The upper body of a slope mower hangs on two of these (120 a year) and swings 20 degrees each way about a lengthwise pivot. From the pivot axis, the body's floor lies 70 mm up and is 620 mm wide with a wall at each edge, while the chassis members' top edges lie 110 mm down, 194 to 206 mm to each side. The piece holds a pivot boss of 64 mm outside diameter and swings in an 80 mm gap between two chassis plates; a 30 mm lock pin through these plates, 140 mm below the axis, must hold the body upright for service against 1 kN m. The pivot load is 36 kN, shocks included.

The load has to spread from one boss to the two walls, so I make a wide triangular plate, laser cut from 20 mm S355 and welded along the floor. It is rounded to 54 mm about the axis, which leaves 22 mm round the boss's 64.4 mm hole. It tapers to 15 mm deep at the walls, where 18 kN over 15 × 20 mm is 60 MPa in shear even without the floor's help.

The taper also makes room for the swing. Its lower edges slope at 20 degrees, so at full lean one of them lies level, 54 mm below the axis and 56 mm above the chassis member.

A tongue reaches down to the lock pin and ends in a 32 mm radius. Holding 1 kN m at 140 mm takes 7.1 kN, which gives about 30 MPa at its root. The 31 mm hole lets the pin enter when the body is not quite upright.

The part in build123d (millimetres):

```python
"""Tub lug."""

import math
from build123d import *

PIN = 30
LUG = 20
BOSS_D = 64
LEVEL_Z = 520
LOCK_HOLE = (0, -140)
TUB_Y = 310
FLOOR_Z = 590


def outline(corners):
    """A face through corners (u, v), or (u, v, radius) where a corner is rounded."""
    if isinstance(corners, Face):
        return corners
    points, runs = [Vector(*c[:2]) for c in corners], []
    for k, (corner, at) in enumerate(zip(corners, points)):
        if len(corner) == 2:
            runs.append([at])
            continue
        a, b = (points[k - 1] - at).normalized(), (points[(k + 1) % len(points)] - at).normalized()
        half, r = math.radians(a.get_angle(b)) / 2, corner[2]
        runs.append([at + a * (r / math.tan(half)), at + (a + b).normalized() * (r / math.sin(half) - r), at + b * (r / math.tan(half))])
    return closed(runs)


def closed(runs):
    """A face from corners and three-point arcs, with straight lines between them."""
    edges = []
    for run, following in zip(runs, runs[1:] + runs[:1]):
        if len(run) == 3:
            edges.append(Edge.make_three_point_arc(*run))
        if (following[0] - run[-1]).length > 1e-6:
            edges.append(Edge.make_line(run[-1], following[0]))
    return Face(Wire(edges))


def wraps(wheels):
    """The angles at which a band arrives at and leaves each wheel (u, v, radius), counter-clockwise."""
    leave = [math.atan2(b[1] - a[1], b[0] - a[0]) - math.acos((a[2] - b[2]) / math.dist(a[:2], b[:2])) for a, b in zip(wheels, wheels[1:] + wheels[:1])]
    return [(leave[k - 1], leave[k - 1] + (leave[k] - leave[k - 1]) % math.tau) for k in range(len(wheels))]


def hull(wheels, grow=0):
    """The face inside a band drawn round circles; radius 0 is a sharp corner."""
    return closed([[Vector(u + (r + grow) * math.cos(t), v + (r + grow) * math.sin(t)) for t in ((a, (a + b) / 2, b) if r + grow else (a,))]
                   for (u, v, r), (a, b) in zip(wheels, wraps(wheels))])


def plate(axis, a, b, *outlines, mode=Mode.ADD):
    """Extrudes outlines from a to b along "x" (drawn in y, z), "y" (x, z), "z" (x, y) or a plane's normal."""
    plane = {"x": Plane.YZ, "y": Plane.XZ, "z": Plane.XY}[axis] if isinstance(axis, str) else axis
    way = Vector(0, 1, 0) if isinstance(axis, str) and axis == "y" else plane.z_dir
    extrude([outline(o).moved(Pos(way * a) * plane.location) for o in outlines], amount=b - a, dir=way, mode=mode)


def rod(axis, a, b, d, *points, mode=Mode.ADD):
    plate(axis, a, b, *[Face(Wire.make_circle(d / 2, Plane(origin=(*at, 0)))) for at in points or [(0, 0)]], mode=mode)


def drill(axis, d, *points, span=(-2000, 2000)):
    rod(axis, *span, d, *points, mode=Mode.SUBTRACT)


top = FLOOR_Z - LEVEL_Z
with BuildPart() as p:
    plate("x", -LUG / 2, LUG / 2, hull([(0, 0, 54), (TUB_Y, top - 15, 0), (TUB_Y, top, 0), (-TUB_Y, top, 0), (-TUB_Y, top - 15, 0)]))
    plate("x", -LUG / 2, LUG / 2, hull([(0, 0, 44), (*LOCK_HOLE, 32)]))
    drill("x", BOSS_D + 0.4)
    drill("x", PIN + 1, LOCK_HOLE)

result = p.part
```
